This tray carries a 96-well plate under a row of needles in a washer.

Datum: the wall that the plate's edge rests on is x 0; y 0 is the centre line; z 0 the bracket's top, in mm.
- Plate 127.76 x 85.48, laid crosswise or lengthwise from above, both from x 0. Play 0.5 to 0.9. Fingers must reach its edges.
- Bracket (x 22-64): M4 threads at x 31 and 55, y -20 and 40.
- Four springs press the plate towards x 0. Their M3 screws sit at (97.2, ±50.5) and (139.4, ±28), z 12. Each spring is 6 wide, reaches 12.4 towards the plate and 7 down.
- When parked, needles stand at x -22.4 and -19.6 over y ±49.5. They spit rinse liquid and can suck down to z 3.
- Room: x -43 to 159, y ±74. Two 9 mm bosses stand in it at x 152, y -50 and 70, up to z 2.5.
- 100 N on the tray. Buffer, ethanol.
- 1,000 a year.

Acetal stands buffer and ethanol and mills cleanly from one side, so nest, trough and outline share one set-up. The tray is 12 mm thick.

Two crossed pockets, 128.4 x 86.2 mm and 6 mm deep, take the plate either way with 0.64 and 0.72 mm of play. The arms left empty are the finger gaps. A round cutter cannot make sharp corners, so six 9 mm reliefs clear the plate's corners, and a 1 mm bevel leads it in.

The springs reach 1 mm below the nest's floor. Their 9 mm holes therefore go right through, and they drain the nest as well.

The trough is 118 x 14 mm, and its floor lies at z 3, as low as the needles can suck. The screws are countersunk below the plate. At the tray's far end, 100 N acts 81 mm from the bracket: 8,100 / (98 x 6² / 6) = 13.8 MPa in the floor, and acetal yields at about 65.

The model, in CadQuery:

```python
"""Carrier."""

import cadquery as cq

NEST_L, NEST_W, NEST_Z, CARRIER_H, LEAD_IN = 128.4, 86.2, 6, 12, 1
NESTS = [(NEST_W, NEST_L), (NEST_L, NEST_W)]
RELIEF_D = 9
CLIP_SET = 11
RELIEFS = [(x, side * (w / 2 - 2)) for l, w in NESTS for x in (2, l - 2) for side in (-1, 1) if (x, w) != (2, NEST_W)]
CLIPS = [(NEST_W, -50.5), (NEST_W, 50.5), (NEST_L, -28), (NEST_L, 28)]
TROUGH_X, TROUGH, TROUGH_Z = -21, (118, 14), 3
CARRIER_OUTLINE = [(-32, -70, 8), (102, -70, 5), (102, -49, 6), (145, -49, 5), (145, 49, 5), (102, 49, 6), (102, 70, 5), (-32, 70, 8)]
CARRIER_SCREWS = [(x, y) for x in (-12, 12) for y in (-20, 40)]
HEAD_X = 293
NEST_X = HEAD_X - TROUGH_X
SLIDE_X = NEST_X + 43
THREAD_PITCH, TAP_DRILL, CLEAR = {3: 0.5, 4: 0.7, 6: 1, 8: 1.25}, {3: 2.5, 4: 3.3, 6: 5, 8: 6.8}, {3: 3.4, 4: 4.5}
TAP_DEPTH = {"plastic": 8.5, "manifold": 7, "nut": 7.5, "arm": 9.5, "flag": 5.5, "belt": 5.5, "idler": 6.5, "support": 9, "strip": 5.5}


def shifted(points, x, y):
    return [(x + u, y + v) for u, v in points]


def tapped(part, points, d, depth):
    """Cuts blind threads, drilled three pitches deeper."""
    part = part.pushPoints(points).hole(d, depth)
    return part.pushPoints(points).hole(TAP_DRILL[d], depth + 3 * THREAD_PITCH[d])


CLIP_SCREWS = shifted(CLIPS, CLIP_SET, 0)
NEST_SCREWS = shifted(CARRIER_SCREWS, SLIDE_X - NEST_X, 0)
COUNTERSINK = 9.4

top = cq.Workplane("XY", origin=(0, 0, CARRIER_H))
part = cq.Workplane("XY").polyline([c[:2] for c in CARRIER_OUTLINE]).close().extrude(CARRIER_H)
for x, y, r in CARRIER_OUTLINE:
    part = part.edges(cq.selectors.NearestToPointSelector((x, y, CARRIER_H / 2))).fillet(r)

for length, width in NESTS:
    nest = cq.Workplane("XY", origin=(length / 2, 0, NEST_Z)).rect(length, width).extrude(CARRIER_H)
    lead_in = (
        cq.Workplane("XY", origin=(length / 2, 0, CARRIER_H - LEAD_IN))
        .rect(length, width)
        .extrude(LEAD_IN, taper=-45)
    )
    part = part.cut(nest).cut(lead_in)

trough = cq.Workplane("XY", origin=(TROUGH_X, 0, TROUGH_Z)).slot2D(*TROUGH, angle=90).extrude(CARRIER_H)
part = part.cut(trough)

part = part.copyWorkplane(top).pushPoints(RELIEFS).hole(RELIEF_D, CARRIER_H - NEST_Z)
part = part.pushPoints(CLIPS).hole(RELIEF_D)  # room for the springs; the nest drains through them
part = tapped(part, CLIP_SCREWS, 3, TAP_DEPTH["plastic"])
part = (
    part.copyWorkplane(cq.Workplane("XY", origin=(0, 0, NEST_Z)))
    .pushPoints(NEST_SCREWS)
    .cskHole(CLEAR[4], COUNTERSINK, 90)
)

result = part
```
